A flat bundle of cables and one vacuum hose hangs in a moving loop between a robot's frame and its lift carriage. This part grips the bundle where the loop begins and ends, three times in each robot, so 900 are needed a year.

- The bundle is 22 mm wide and 4 mm thick. Its hose is 4 mm outside and 2.5 mm inside, and must keep at least 1.2 mm open.
- It lies on a flat metal plate. Two M3 screws, 28 mm apart across the bundle, come through from behind the plate and stand 6 or 8 mm out of it.
- The bundle must not slip as the carriage travels 350 mm at 250 mm/s.
- No sharp or shedding surface against the cables; cleanroom air.

Acetal is gentler on the cable jackets than metal, needs no coating and takes a thread, so the screws from behind can go straight into it. Without nuts or heads, nothing stands out in front.

The block is 14 x 36 x 8 mm. The 8 mm matches the longer screws, which end flush. A groove 22 mm wide and 3.4 mm deep runs through it, so the 4 mm bundle is squeezed by 0.6 mm when the block meets the plate. The fitter cannot crush the bundle, since the plate stops the block, but can still strip the threads in the acetal: tighten the screws to 0.5 N m, about half of what an M3 gets in steel. If the hose takes the whole squeeze, its bore still keeps about 1.9 mm.

The groove's edges at both ends, along its roof and its sides, are rounded to 1 mm. Square ones would press 0.6 mm into the jackets where the loop flexes, and miss the need for no sharp surface. The rounding is deeper than the squeeze, so the bundle leaves the clamp over a curve and meets no edge; 12 mm of the groove's length still grip in full.

The threads stand 14 mm from the middle, which leaves 1.5 mm between each hole and the groove and 2.5 mm outside. Above the groove 4.6 mm remain. At 900 a year a mould doesn't pay; the clamp is one groove, rounded at its ends, and two holes, milled from strip.

The model, in build123d:

```python
"""Loop clamp. Presses the flat bundle onto its plate, which lies at z = 0."""

from build123d import *

LOOP_W = 22
LOOP_T = 4
CLAMP_L = 36
CLAMP_W = 14
CLAMP_T = 8
CLAMP_SCREW_Y = 14
CLAMP_SQUEEZE = 0.6
CLAMP_MOUTH_R = 1  # more than the squeeze, so that the jackets meet no edge
UP = (0, 0, 1)
STANDING, HANGING = (Align.CENTER, Align.CENTER, Align.MIN), (Align.CENTER, Align.CENTER, Align.MAX)
CUT, BOTH = Mode.SUBTRACT, (-1, 1)


def facing(way, *points):
    """Places on a face that looks along way."""
    return [Location(Plane(point, z_dir=way)) for point in points]


def level(z, points, way=UP):
    return facing(way, *[(x, y, z) for x, y in points])


def drill(places, d, depth):
    with Locations(*places):
        Cylinder(d / 2, depth, align=HANGING, mode=CUT)


CLAMP_HOLES = [(0, side * CLAMP_SCREW_Y) for side in BOTH]

with BuildPart() as clamp:
    Box(CLAMP_W, CLAMP_L, CLAMP_T, align=STANDING)
    Box(CLAMP_W, LOOP_W, LOOP_T - CLAMP_SQUEEZE, align=STANDING, mode=CUT)
    roof = clamp.edges().filter_by(Axis.Y).group_by(Axis.Z)[1]  # the groove's edges at both ends
    flanks = clamp.edges().filter_by(Axis.Z).sort_by(Axis.Y)[2:-2]
    fillet(roof + flanks, CLAMP_MOUTH_R)
    drill(level(CLAMP_T, CLAMP_HOLES), 3, CLAMP_T)

result = clamp.part
```
